Job: the inner side of a humanoid's left thigh, linking hip and knee drives. One a year.

Datum is the hip axis, x down the leg, y to the rear. The knee axis is at x = 280. Both drives have the same output flange, 58 mm across, lying on the plate's outboard face: a 22 mm spigot 3 high, six M6 threads on a 46 mm circle starting 30° from x, and a 3 mm dowel on that circle at x.

Two 8 mm webs stand on the same face. The front one, at y = -22, has M4 threads at x = 66, 140 and 214; the rear one, at y = 22, at 106, 136 and 166. Each has 3 mm dowels midway between. A cover is screwed to the inboard side with M4 at x = 60 and 220, y = 0.

Either drive can peak at 176 N m about its axis.

The flanges set the thickness. A 10 mm plate sinks the M6 heads flush and keeps 4 mm of metal under them. Tightened to 10 kN each, six screws hold 6 x 10 kN x 0.15 x 23 mm = 207 N m by friction, more than the 176 N m peak; the dowel only clocks the joint.

The outline is a plain band, 76 mm wide with round ends. That leaves 9.5 mm outside the M6 counterbores. Across the flange's holes the section's second moment is about 258,000 mm⁴, so 176 N m gives 176,000 x 38 / 258,000 = 26 MPa. 6061 is ample.

The web screws are sunk too, and four reamed holes slip over the webs' dowels. The cover's two M4 threads are cut straight into the plate.

Everything is milled and drilled from flat stock, with all counterbores on one side.

CAD program (build123d, mm):

```python
"""Thigh inner plate L."""

import math
from dataclasses import dataclass
from build123d import *

CLEAR = {2: 2.4, 2.5: 2.9, 3: 3.4, 4: 4.5, 5: 5.5, 6: 6.6}
COUNTERBORE = {2: 4.4, 2.5: 5.2, 3: 6.1, 4: 7.6, 5: 9.2, 6: 11}
LENGTHS = (4, 5, 6, 8, 10, 12, 14, 16, 20, 25, 30, 35, 40, 45, 50, 55)
DOWEL_SLIP = 3.02
FLANGE_T = 7
LINK_N = 6
HUB_SHOULDER = 3
FRONT_BEARING = (15, 24, 5)
COVER_FLOOR = 2.5
MAGNET_GAP = 2.6
BOARD_T = 1.6
INSULATOR_T = 0.5
CABLE_NOTCH = 7
INPUT_T = 11


@dataclass(frozen=True)
class Drive:
    """One size of joint: strain wave cup set, crossed roller bearing and frameless motor to their catalogue sizes."""
    tag: str
    od: float  # gear housing
    rear_d: float  # motor housing
    length: float  # output face to the cover's back
    flange_d: float
    link_pcd: float
    link_screw: float
    pilot: float
    seal_d: float
    cross: tuple  # crossed roller bearing: bore, outside, width, rollers' circle
    spline: tuple  # circular spline: outside, width, bolt circle, screw
    cup: tuple  # flexspline: pitch diameter, depth, boss, boss thickness, bore, bolt circle, screws, screw, screw length, washer ring
    wave: tuple  # wave generator: hub, hub height, bore, set screw
    motor: tuple  # outside, stack, end winding, stator bore, rotor bore
    rear_pcd: float
    ratio: int
    rated: float
    peak: float
    speed: float
    brake: tuple = ()  # outside, height, bolt circle, screw
    lead_d: float = 5.5  # the hole for the motor's leads, which lies wholly beside the brake

    rear_tag = property(lambda s: "" if not s.brake else " L" if s.tag == "L" else " A")  # of end cap, cover and brake
    dowel_r = property(lambda s: max(s.link_pcd / 2, s.cup[5] / 2 + 5.5))
    cross_end = property(lambda s: FLANGE_T + s.cross[2])
    cup_z = property(lambda s: s.cross_end + HUB_SHOULDER)
    seat = property(lambda s: s.cup_z + s.cup[1])
    top = property(lambda s: s.seat + s.spline[1])
    room_d = property(lambda s: math.ceil(s.cup[0]) + 2)
    wall = property(lambda s: s.top + 2 + FRONT_BEARING[2])
    stack_z = property(lambda s: s.wall + 1 + s.motor[2])
    end = property(lambda s: s.stack_z + s.motor[1] + s.motor[2] + 3.5)
    cap_z = property(lambda s: s.end + (5 if s.brake else 3))
    cover_d = property(lambda s: s.rear_pcd - 9)
    lead_r = property(lambda s: (s.brake[0] + s.lead_d) / 2 if s.brake else s.cover_d / 2 - 3.6)
    land_d = property(lambda s: math.floor(s.cross[3]) - 1)  # of the faces that clamp the inner ring
    board_z = property(lambda s: s.length - COVER_FLOOR - INSULATOR_T)
    shaft_end = property(lambda s: s.board_z - BOARD_T - MAGNET_GAP)
    set_z = property(lambda s: s.seat - s.wave[1] / 2)
    back = property(lambda s: s.top + INPUT_T)
    end_screw = property(lambda s: s.wave[3] + 1)
    notch_z = property(lambda s: s.cap_z - 1 + CABLE_NOTCH / 2)


LARGE = Drive("L", 92, 86, 115, 58, 46, 6, 22, 64, (40, 65, 10, 52), (85, 10, 75, 4), (63.5, 21.8, 40, 5.3, 20, 30, 8, 6, 25, 0.5), (25.1, 5.2, 11, 4), (70, 14, 5, 51, 40), 77, 160, 104, 176, 100, (56, 14.5, 48, 3))
HIP_Z = 726
KNEE_Z = 446
THIGH = HIP_Z - KNEE_Z
CHEEK_T = 10
THIGH_R = 38
THIGH_WEB_Y = 22
THIGH_WEBS = {"front": (-THIGH_WEB_Y, 52, 228), "rear": (THIGH_WEB_Y, 92, 180)}  # y, from and to below the hip
SHELL_SCREWS = (60, 220)
X = Vector(1, 0, 0)
Z = Vector(0, 0, 1)
CUT = Mode.SUBTRACT
DOWN = (Align.CENTER, Align.CENTER, Align.MAX)


def frame(at, z=Z, x=None):
    """A place whose z and x point the ways given."""
    return Plane(origin=at, z_dir=z, x_dir=x).location


def polar(r, degrees):
    return r * math.cos(math.radians(degrees)), r * math.sin(math.radians(degrees))


def bolt_circle(pcd, n, z, start=0, face=1, at=Location()):
    """Places for holes in a face at z that looks up (1) or down (-1)."""
    return [at * frame((*polar(pcd / 2, start + k * 360 / n), z), Z * face, X) for k in range(n)]


def outline(*rounds):
    """The face that a band makes round circles (x, y, r), given counter-clockwise; r = 0 is a corner."""
    ways = [math.degrees(math.atan2(b[1] - a[1], b[0] - a[0]) - math.acos((a[2] - b[2]) / math.dist(a[:2], b[:2]))) for a, b in zip(rounds, rounds[1:] + rounds[:1])]
    on = lambda c, way: Vector(*c[:2]) + Vector(*polar(c[2], way))
    edges = []
    for k, c in enumerate(rounds):
        turn = (ways[k] - ways[k - 1]) % 360
        if c[2] and 0.01 < turn < 359.99:
            edges.append(Edge.make_three_point_arc(on(c, ways[k - 1]), on(c, ways[k - 1] + turn / 2), on(c, ways[k])))
        edges.append(Edge.make_line(on(c, ways[k]), on(rounds[(k + 1) % len(rounds)], ways[k])))
    return Face(Wire(edges))


def slab(face, z0, z1, mode=Mode.ADD, on=Location()):
    """Extrudes a face from z0 to z1 of the place on."""
    extrude(face.moved(on * Pos(0, 0, z0)), z1 - z0, dir=Plane(on).z_dir, mode=mode)


def drilled(places, d, depth):
    """Holes that go in against the z of each place."""
    with Locations(*places):
        Cylinder(d / 2, depth, align=DOWN, mode=CUT)


def sunk(places, d, thick, head=None):
    """Counterbored holes for cap screws."""
    drilled(places, CLEAR[d], thick)
    drilled(places, COUNTERBORE[d], head or d + 0.2)


def between(screws):
    """Places for dowels, midway between the screws of each row of three."""
    return [Pos((b.position - a.position) / 2) * a for k, (a, b) in enumerate(zip(screws, screws[1:])) if k % 3 < 2]


def link_dowel(size, at=Location(), way=1):
    """Clocks a link on an output flange; behind a spacer it lies the other way from the axis."""
    return at * Pos(way * size.dowel_r, 0, 0)


def link_holes(size, z, face=-1, at=Location()):
    return bolt_circle(size.link_pcd, LINK_N, z, 30, face, at)


def link_head(size, thick, spacer=0):
    """How deep the heads of a link's screws lie, and the screws' length: they stop short of the bearing."""
    reach = FLANGE_T - 1
    length = max(n for n in LENGTHS if n <= thick + spacer - size.link_screw + reach)
    return thick + spacer + reach - length, length


def flange_seat(size, thick, at=Location(), spacer=0):
    """Where a link lies on an output flange: the pilot's bore, a dowel and six screws."""
    drilled([at], size.pilot, thick)
    drilled([link_dowel(size, at, -1 if spacer else 1)], DOWEL_SLIP, thick)
    sunk(link_holes(size, -thick, at=at), size.link_screw, thick, link_head(size, thick, spacer)[0])


def web_screws(y, x0, x1, z, face, n=3):
    return [frame((x0 + 14 + k * (x1 - x0 - 28) / (n - 1), y, z), Z * face, X) for k in range(n)]


def thigh_web_screws(z, face):
    return [p for y, x0, x1 in THIGH_WEBS.values() for p in web_screws(y, x0, x1, z, face)]


def shell_screws(z, face):
    return [frame((x, 0, z), Z * face, X) for x in SHELL_SCREWS]


with BuildPart() as plate:
    slab(outline((0, 0, THIGH_R), (THIGH, 0, THIGH_R)), -CHEEK_T, 0)
    for x in (0, THIGH):
        flange_seat(LARGE, CHEEK_T, Pos(x, 0, 0))
    sunk(thigh_web_screws(-CHEEK_T, -1), 4, CHEEK_T)
    drilled(between(thigh_web_screws(-CHEEK_T, -1)), DOWEL_SLIP, CHEEK_T)
    drilled(shell_screws(-CHEEK_T, -1), 4, CHEEK_T)

result = plate.part
```
